The lid of a robot's dust compartment is 3 mm plastic and hangs on two friction hinges that hold it in any position. A backing piece under the lid's brim must keep the hinges from cracking it.

- Each hinge leaf is 40 mm wide and resists with 1.5 N m.
- M4 screws pass through leaf, brim and backing at 88 and 112 mm either side of the middle, all on one line, into lock nuts below.
- The brim ends 14 mm behind that line and is 340 mm wide there.
- Opened daily, dry air.
- 200 a year.

Two leaves alone would load only 80 mm of the brim. Their 3 N m together would bend the plastic at 3,000 / 120 = 25 MPa each time the lid moves. Spread over 300 mm, the same moment gives 3,000 / 450 = 7 MPa.

So the backing is a 300 × 19 mm strip, bonded under the brim. It is 3 mm S235, stiff enough to carry the moment out beyond the hinges, and it gives the lock nuts a hard seat.

It reaches 7 mm behind the screw line, well inside the brim's edge, and 12 mm ahead of it. Four 4.5 mm holes match the hinges. The corners have a 3 mm radius. It is laser-cut flat, tumbled to take off the burr and zinc plated.

CAD program (FreeCAD, mm):

```python
"""Hinge strip. Bonded under the lid's brim, it spreads the hinges' torque over the lid's width"""

import FreeCAD as App
import Part
from FreeCAD import Vector

SIDES = (1, -1)  # right (+x), left
CLEAR = {3: 3.4, 4: 4.5, 5: 5.5, 6: 6.6}
SHEET = 3
HINGE_X = 100
HINGE_HOLE = 12
HINGE_SCREW_X = [s * HINGE_X + t * HINGE_HOLE for s in SIDES for t in SIDES]

strip = Part.makeBox(300, 19, SHEET, Vector(-150, -12, 0))
corners = [e for e in strip.Edges if abs(e.Length - SHEET) < 1e-6]
strip = strip.makeFillet(3, corners)
strip = strip.cut([Part.makeCylinder(CLEAR[4] / 2, SHEET, Vector(x, 0, 0)) for x in HINGE_SCREW_X])

result = strip
Part.show(result)
```
